- Carries 125 A from a transformer winding's aluminium lead to the screw lug for the site's load cable.
- Datum: the coil's lower end and the leg's axis. The lead, 10.5 wide, runs sideways with its top 8.3 below and its edges 142 and 152.5 forward.
- An insulating board gives support: front face 163 forward, from 23 to 73 below.
- The lug is 25 wide, with an M8 bolt 39 above its mouth and a washer 24 across behind. The mouth opens downward, 126 below the datum, to leave bending space. A rib 3 thick at the mouth can hook under an edge to stop the lug turning.
- Tightening the cable's screw twists the lug; the lead must not feel it.
- The next terminal's metal begins 41 to the side of the lug's middle; keep 14 along the board.
- The cable's insulation allows 90 °C at the lug. Air enters at 40 °C.
- 9,000 a year.

An L of aluminium flat, 30 x 6, cut, bent once and tinned except at the weld end. Aluminium welds directly to the lead, and tin keeps oxide out of the bolted joint.

- **Section:** 125/180 = 0.7 A/mm², so it makes little heat of its own and its faces shed some of the winding's. The lug's 25 fits on the 30.
- **Weld arm:** it lies on top of the lead and starts 138 forward, 4 behind it, which leaves a ledge for the bead. The bend, 9 inside radius, begins 1.5 in front of the lead, so the weld lies on flat metal.
- **Two 6.6 holes, 36 and 60 below the datum:** two M6 bolts 24 apart take the twist of the cable's screw into the board. A single bolt would let the strap turn and load the weld.
- **Lug hole:** 8.4, at 126 − 39 = 87 below. The washer behind then clears the board's lower edge by 2.
- **Lower end at 122.5:** the lug's rib hooks under it with 0.5 of play.

CAD program (build123d, mm):

```python
"""X strap, drawn upside down: z runs down from the coil's lower end, and -y forward from the leg's axis.
x = 0 is the strap's middle, 56 to the left of the leg's axis as seen from the front."""

import math
from build123d import *

both = (-1, 1)
secondary_strip = (10.5, 3.7)
secondary_strands = 2
primary_strip = (4.9, 3.7)
margin = 12
m6_hole = 6.6
lead_lap = 15
(h_lead_w, h_lead_t), x_lead_w, x_lead_t = primary_strip, secondary_strip[0], secondary_strands * secondary_strip[1]
lead_drop = 12
lead_end_y = -153
strap_w = 30
strap_t = 6
strap_r = 9
strap_bolt_pitch = 24
h_strap_jog, x_strap_jog = -(margin + h_lead_t + strap_t) / 2, lead_drop - (x_lead_t + strap_t) / 2
board_drop = 48
mouth_drop = 126  # the lugs open downward, 114 over the floor of the case: the bending space of 250 kcmil by NEC 312.6(A)
strap_bolt_drops = [board_drop + s * strap_bolt_pitch / 2 for s in both]
lug_m6, lug_m8 = 6.4, 8.4  # lug M6 and lug M8
board_t = 10
board_y = -153
pad_y = board_y - board_t
small_lug = dict(w=13, l=30, h=14, tang=5, eye=7, barrel=13, bore=8, hole=lug_m6)  # 14 to 2 AWG
large_lug = dict(w=25, l=51, h=28, tang=6, eye=12, barrel=25, bore=16, hole=lug_m8)  # 6 AWG to 250 kcmil
h_lug_drop, x_lug_drop = (mouth_drop - lug["l"] + lug["eye"] for lug in (small_lug, large_lug))
lug_rib, lug_rib_play = 3, 0.5
strap_end = mouth_drop - lug_rib - lug_rib_play


def bent(plane, points, t, r):
    """The section of a strip of thickness t whose middle line runs through the points, bent to the inside radius r (one for all bends, or a list)."""
    radii = r if isinstance(r, list) else [r] * (len(points) - 2)
    spots = [Vector(*p) for p in points]
    ways = [(b - a).normalized() for a, b in zip(spots, spots[1:])]
    normals = [Vector(-w.Y, w.X) for w in (ways[0], *ways, ways[-1])]
    mitres = [(a + b) * (t / 2 / (1 + a.dot(b))) for a, b in zip(normals, normals[1:])]
    with BuildSketch(plane) as section:
        with BuildLine():
            Polyline(*[p - m for p, m in zip(spots, mitres)], *[p + m for p, m in zip(spots, mitres)][::-1], close=True)
        make_face()
        for spot, mitre, before, after, inside in zip(spots[1:], mitres[1:], ways, ways[1:], radii):
            inward = mitre * math.copysign(1, before.cross(after).Z)
            for corner, radius in ((spot + inward, inside), (spot - inward, inside + t)):
                fillet(section.vertices().sort_by_distance(corner)[0], radius)
    return section.sketch


def facing(at, normal):
    """A place whose z axis is the normal."""
    return Location(Plane(at, x_dir=(0, 1, 0) if normal[0] else (1, 0, 0), z_dir=normal))


h_strap_line, x_strap_line = ([(lead_end_y + lead_lap, jog), (pad_y - strap_t / 2, jog), (pad_y - strap_t / 2, strap_end)] for jog in (h_strap_jog, x_strap_jog))
strap_bolt_holes = [(m6_hole, drop) for drop in strap_bolt_drops]  # two bolts keep the torque on a lug's screw off the lead
x_pad_holes = [(lug_m8, x_lug_drop), *strap_bolt_holes]
line = x_strap_line
holes = x_pad_holes

with BuildPart() as lead:
    extrude(bent(Plane.YZ, line, strap_t, strap_r), strap_w / 2, both=True)
    for d, z in holes:
        with Locations(facing((0, pad_y, z), (0, -1, 0))):
            Hole(d / 2, strap_t)

result = lead.part
```
